Design the output member of a small planetary gearbox. It carries three planets and drives a shaft ahead of it. Zero is the rear face of the rear bearing, and forward is positive.

Two ball bearings, 8 mm bore, already sit in their plate and fill 0 to 14 between outer faces. Their inner rings are 10.2 mm outside. The part slides in from behind by hand and must then stay put both ways. The plate ends at 0.

The planets run on 4 × 10 mm dowels at 9 mm radius, with 6 mm of each dowel free; their front faces lie at -4.6. The sun gear, 10 mm across, ends at -4.5. The ring gear's tooth tips, 26.2 mm across, begin at -4 and run back.

The driven shaft has a 6.5 mm square socket, 9.5 deep, with its mouth at 16.7. It is pushed on blind. Output is 1.4 N m at stall, with up to 60 N on each dowel. We build 1,500 a year.

One turned piece of pre-hardened 42CrMo4 does the whole job, without distortion from later hardening.

The disc is 25.4 mm across, to pass inside the ring gear's teeth, and 4 thick, which gives the dowels 4 mm of press length in reamed 3.98 mm holes. Each dowel then stands free like a cantilever: 60 N × 3.1 mm bends it with 30 MPa, so no second plate is needed. A recess 11 mm wide and 0.8 deep clears the sun.

A 9.6 mm shoulder touches only the inner ring. The journal is 7.99 mm, which slides through both bearings, and a circlip groove at 14.05 closes the other side. At the groove's 6 mm root, 1.4 N m gives 33 MPa in torsion.

The front end is a 6.35 mm square, 9 long, milled on a 7.9 mm round. Its last 1.4 mm tapers at 30 degrees, which helps to turn the socket into line as it is pushed on, but not from every angle. The tip is 4.73 mm square, so 6.69 mm across its corners. If it meets the socket 31 to 59 degrees out of line, these corners stand on the socket's edge and nothing turns it. The shaft must therefore be twisted by hand while it is pushed, until it slides on.

CAD program (CadQuery, mm):

```python
"""Carrier. The part's z = 0 is the rear face of the rear bearing; names that end in _AT count from a plane 11.5 ahead of it."""

import cadquery as cq

EDGE = 0.3  # lead-in and broken edge
BOSS_H = 2.6
HUB_AT = -10
PILOT_H = 1.5
BEARING_BORE = 8
JOURNAL = BEARING_BORE - 0.01
LAND_D = 7.9
FRONT_BEARING_AT = BOSS_H - 0.1
REAR_BEARING_AT = HUB_AT - PILOT_H
CLIP_GROOVE = 6
CLIP_SLOT = 0.8
MODULE = 0.5
SUN_TEETH = 18
PLANET_TEETH = 18
PLANETS = 3
ORBIT = MODULE * (SUN_TEETH + PLANET_TEETH) / 2
PIN_D = 4
PRESS = 0.02
SHOULDER_D, SHOULDER_H, DISC_D, DISC_T = 9.6, 0.5, 25.4, 4
SUN_ROOM_D, SUN_ROOM = 11, 0.8
DRIVE_SQUARE, SQUARE_AT, SQUARE_L = 6.35, 4.6, 9  # 1/4 inch drive square
SQUARE_LEAD, SQUARE_TAPER = 1.4, 30  # its tapered flats help to turn the driven shaft into line

CLIP_Z = FRONT_BEARING_AT - REAR_BEARING_AT + 0.05
SQUARE_Z = SQUARE_AT - REAR_BEARING_AT
DISC_Z = -SHOULDER_H - DISC_T

# disc with its pin holes
carrier = (
    cq.Workplane("XY", origin=(0, 0, DISC_Z))
    .circle(DISC_D / 2)
    .extrude(DISC_T)
    .edges("%CIRCLE")
    .chamfer(EDGE)
    .faces(">Z")
    .workplane()
    .polarArray(ORBIT, 0, 360, PLANETS)
    .hole(PIN_D - PRESS)
)

# shoulder, journal, clip groove and land
carrier = (
    carrier.faces(">Z").workplane().circle(SHOULDER_D / 2).extrude(SHOULDER_H)
    .faces(">Z").workplane().circle(JOURNAL / 2).extrude(CLIP_Z)
    .faces(">Z").workplane().circle(CLIP_GROOVE / 2).extrude(CLIP_SLOT)
    .faces(">Z").workplane().circle(LAND_D / 2).extrude(SQUARE_Z + SQUARE_L - CLIP_Z - CLIP_SLOT)
)

# room for the sun gear
carrier = carrier.faces("<Z").workplane().circle(SUN_ROOM_D / 2).cutBlind(-SUN_ROOM)

# drive square, cut from the end of the land
square = (
    cq.Workplane("XY", origin=(0, 0, SQUARE_Z))
    .rect(DRIVE_SQUARE, DRIVE_SQUARE)
    .extrude(SQUARE_L - SQUARE_LEAD)
    .faces(">Z")
    .workplane()
    .rect(DRIVE_SQUARE, DRIVE_SQUARE)
    .extrude(SQUARE_LEAD, taper=SQUARE_TAPER)
)
waste = (
    cq.Workplane("XY", origin=(0, 0, SQUARE_Z))
    .rect(2 * JOURNAL, 2 * JOURNAL)
    .extrude(SQUARE_L)
    .cut(square)
)

result = carrier.cut(waste)
```
